Inner frame of a robot's core; three a year. Datum: core centre, z along the cube's diagonal, away from the battery's door.

- Six winch frames on the faces of a cube round the datum. Each has an oblong socket, 11.4 x 8.4 mm, with its floor 38 mm out, 15.5 and 19 mm off the face's middle along its two diagonals, and an M3 screw from outside. A winch may pull with 150 N; on the outside, the frames are tied into a stiff shell.
- Battery: three 18650 cells in a triangle, 75 mm long, from z -57 to 18. It slides in and plugs into a keyed socket, 10.2 x 5.2 x 16 mm, beyond it.
- Two circuit boards, 46 x 40 mm, screw holes at 34 x 33; one radio receiver, screws 32 mm apart. All lie 20 mm from the axis.
- Leads up to 2.4 mm thick pass round it and must keep off moving lines.
- The core is thrown about at every step.

Posts in six directions round a pocket would take many set-ups to machine, and three a year pay for no mould. It is printed in PETG, standing on its neck, with the battery's pocket open upward.

The body is a sleeve that follows the three cells, with 0.4 mm of play and a 1.8 mm wall. Its three flats face outward, so each takes one board or the receiver on bosses. The sleeve stops at z -33, which leaves 24 mm of battery to grip. A chamfered mouth guides the battery in, and a keyed hole in the neck takes its socket. The hole is straight, with 0.15 mm of play all round, so the socket must be glued in.

Six oblong posts of 11 x 8 mm reach out to the winches. Their shape stops a winch from turning, so one M3 screw in a brass insert is enough. The outer shell takes the sideways loads, and the full 150 N along a post is only 2.4 MPa beside the insert's hole.

Clips on the three corners hold the leads, and are closed all round. Through a 2.2 mm slit the thicker leads would snap in and stay, but the thinner ones, of 1.5 to 2 mm, are 0.2 to 0.7 mm narrower than the slit, and could slip out again and reach the moving lines. The leads are therefore threaded through the clips before their plugs' housings are put on. They must not be tied fast there: the computer's lead has to slide through its clip when the computer is lifted out.

The part in build123d (millimetres):

```python
"""Cradle. A sleeve for the battery, with a post to each winch, bosses for the boards, and clips that keep the leads off the lines."""

from math import cos, radians, sin
from build123d import *

LEAD_IN = 0.5
POST_AT = (15.5, 19)
POST = (11, 8)
POST_TOP = 38
INSERT_HOLE = (4, 7)
CELL_R, CELL_CIRCLE, BATTERY_Z = 9.5, 10.7, (-57, 18)  # three 18650 cells along z
CRADLE_WALL, CRADLE_PLAY, CRADLE_Z, NECK_D, NECK_TOP, POST_L = 1.8, 0.4, (-33, 30), 18, 43, (26, 20)
CLIP_WINDOW, CLIP_AT, CLIP_W, CLIP_WALL = (4, 11), (33.5, -4), 6, 1.8  # closed lead clips on the cradle's corners; the leads are threaded through
BOARD_AT = (20, -3)
BOARD_HOLES = (34, 33)
BOARD_BOSS = (5, 5, 11)
RECEIVER_HOLES = 32
XT30 = (10.2, 5.2, 16)


def polar(r, angle, centre=(0, 0)):
    return centre[0] + r * cos(radians(angle)), centre[1] + r * sin(radians(angle))


BOARD_SCREWS = [(x * BOARD_HOLES[0] / 2, y * BOARD_HOLES[1] / 2) for x in (-1, 1) for y in (-1, 1)]
LOW = (Align.CENTER, Align.CENTER, Align.MIN)
HIGH = (Align.CENTER, Align.CENTER, Align.MAX)


def across(x, at=(0, 0), turn=0, way=1):
    """A place whose z axis runs along x, or against it if way is -1; here, for the boards and the receiver."""
    return Location(Plane((x, *at), x_dir=(0, *polar(1, turn)), z_dir=(way, 0, 0)))


def block(xs, ys, zs):
    return Solid.make_box(xs[1] - xs[0], ys[1] - ys[0], zs[1] - zs[0], Plane((xs[0], ys[0], zs[0])))


WINCHES = [Location(Plane((0, 0, 0), x_dir=Vector(corner).cross(Vector(normal)), z_dir=normal)) for normal, corner in (
    ((1, 0, 0), (1, 1, 1)), ((0, 1, 0), (1, 1, 1)), ((0, 0, 1), (1, 1, 1)),
    ((0, -1, 0), (1, -1, -1)), ((-1, 0, 0), (-1, -1, 1)), ((0, 0, -1), (-1, 1, -1)))]
CRADLE = Location(Plane((0, 0, 0), x_dir=(2, -1, -1), z_dir=(1, 1, 1)))
CRADLE_POSTS = [CRADLE.inverse() * winch * Pos(*POST_AT, POST_TOP) for winch in WINCHES]
FLATS = {side: Rot(0, 0, turn) * across(BOARD_AT[0], (0, BOARD_AT[1])) for side, turn in (("control", 300), ("power", 180), ("receiver", 60))}
FLAT_SCREWS = {"control": BOARD_SCREWS, "power": BOARD_SCREWS, "receiver": [(side * RECEIVER_HOLES / 2, 0) for side in (-1, 1)]}


def pack_outline(grown=0):
    with BuildSketch() as outline:
        RegularPolygon(CELL_CIRCLE, 3)
        offset(amount=CELL_R + grown)
    return outline.sketch


def xt30_outline(grown=0):
    """Keyed by two cut corners."""
    with BuildSketch() as outline:
        Rectangle(XT30[1] + 2 * grown, XT30[0] + 2 * grown)
        chamfer(outline.vertices().group_by(Axis.Y)[-1], 1.5 + 0.6 * grown)
    return outline.sketch


(mouth, cap), (clip_r, clip_z) = CRADLE_Z, CLIP_AT
with BuildPart() as post:
    with BuildSketch():
        SlotOverall(*POST, rotation=90)
    extrude(amount=-POST_L[0])
    chamfer(post.edges().group_by(Axis.Z)[-1], LEAD_IN)
with BuildPart() as cradle:
    extrude(Plane.XY.offset(mouth) * pack_outline(CRADLE_PLAY + CRADLE_WALL), amount=cap - mouth)
    Cylinder(NECK_D / 2, NECK_TOP, align=LOW)
    for n, place in enumerate(CRADLE_POSTS):
        add(place * split(post.part, Plane.XY.offset(-POST_L[n // 3]), mode=Mode.PRIVATE))
    with Locations(*CRADLE_POSTS):
        Hole(INSERT_HOLE[0] / 2, INSERT_HOLE[1])
    with Locations(*[FLATS[side] * Pos(*at) for side, screws in FLAT_SCREWS.items() for at in screws]):
        Box(*BOARD_BOSS, align=HIGH)
        Hole(0.9, 5.5)
    for turn in (0, 120, 240):
        with BuildSketch(Plane.XZ.rotated((0, 0, turn))):
            with Locations((clip_r + CLIP_WINDOW[0] / 2 + CLIP_WALL, clip_z)):
                RectangleRounded(clip_r - CELL_CIRCLE, CLIP_WINDOW[1] + 2 * CLIP_WALL, CLIP_WALL, align=(Align.MAX, Align.CENTER))
            with Locations((clip_r, clip_z)):
                RectangleRounded(*CLIP_WINDOW, 1, mode=Mode.SUBTRACT)
        extrude(amount=CLIP_W / 2, both=True)
    extrude(Plane.XY.offset(BATTERY_Z[0]) * pack_outline(CRADLE_PLAY), amount=BATTERY_Z[1] - BATTERY_Z[0], mode=Mode.SUBTRACT)
    extrude(Plane.XY.offset(mouth) * pack_outline(CRADLE_PLAY + LEAD_IN), amount=LEAD_IN, taper=45, mode=Mode.SUBTRACT)
    extrude(xt30_outline(0.15), amount=NECK_TOP, mode=Mode.SUBTRACT)
    add(block((-NECK_D, 0), (-XT30[0] / 2 + 1, XT30[0] / 2 - 1), (cap, NECK_TOP)), mode=Mode.SUBTRACT)  # way for the battery's leads

result = cradle.part
```
